A small metal connection box is screwed to the flat side of a motor, and coolant must not get in between them. Design the seal. Datum: the middle of the four box screws.

- Box rim: from x = −23.5 to 37, 50 mm wide, corners R4, wall 3.5 mm. Both faces are painted castings or extrusions, not machined.
- Screws: four M3, at (±17.45, ±17.45). They pass from outside through pillars in the box and must not let water in. Each pillar is 8 mm across at its foot, where its tapered hole opens to 5 mm.
- Four metal feet, 3 mm across, at (±9.5, ±19.7), touch the motor directly and hold the rim 1.0 mm off it. Nothing may lie under them. Each stands on a bare spot face in the motor's side, 5 mm across and 0.3 mm deep.
- Phase leads and an earth screw need the middle open.
- Oil and coolant; 6,000 a year.

Unmachined faces and light M3 screws need a soft seal, so this is closed-cell foam, cut on a steel-rule die. It is nitrile, which stands oil and coolant. It is 1.5 mm thick. The box's feet stop it at 1.0 mm, squeezed by a third, however hard the screws are tightened.

The outline follows the rim, and the band is as wide as the 3.5 mm wall. Around each screw it widens into an eye: a 3.4 mm hole with 3.1 mm of foam around it, joined to the band. The pillar's foot squeezes a ring of this foam 1.5 mm wide, which seals the screw's way through the pillar.

Everything else is one large opening for the leads and the earth screw. The feet stand inside it, 0.3 mm from the band and about 2 mm from the eyes, so they meet bare metal. Their spot faces reach 0.7 mm under the band. There the foam is squeezed only to 1.3 mm, and the other 2.8 mm of the band's width does the sealing.

The part in CadQuery (millimetres):

```python
"""Box gasket."""

import cadquery as cq

CAST_R = 1.5
FOAM_T = 1.5
BOX_WALL = 3.5
BOX_R = 4
BOX_FOOT = (-23.5, 37, 50)  # from, to, width
SOCKETS = {  # MIL-DTL-5015 box sockets: flange, hole pitch, thread, barrel length, rear body, rear length
    "power": (44.5, 34.9, 38.1, 19, 34.9, 8),  # size 24, 1 1/2-18 UNEF
    "encoder": (41.3, 31.8, 34.9, 20, 31.8, 8),  # size 22, 1 3/8-18 UNEF
    "brake": (25.4, 18.3, 15.9, 14.5, 15.9, 7),  # size 10SL, 5/8-24 UNEF
}
CLEARANCE = {3: 3.4, 4: 4.5, 5: 5.5}


def square_of(pitch):
    return [(i * pitch / 2, j * pitch / 2) for i, j in ((1, 1), (-1, 1), (-1, -1), (1, -1))]


BOX_HOLES = square_of(SOCKETS["power"][1])


def box_section(inset=0.0):
    start, end, width = BOX_FOOT
    return (
        cq.Workplane("XY")
        .center((start + end) / 2, 0)
        .rect(end - start - 2 * inset, width - 2 * inset)
        .extrude(FOAM_T)
        .edges("|Z")
        .fillet(max(BOX_R - inset, CAST_R))
    )


def at_box_holes(radius):
    return cq.Workplane("XY").pushPoints(BOX_HOLES).circle(radius).extrude(FOAM_T)


opening = box_section(BOX_WALL).cut(at_box_holes(CLEARANCE[3] / 2 + 3.1))
gasket = box_section().cut(opening).cut(at_box_holes(CLEARANCE[3] / 2))

result = gasket
```
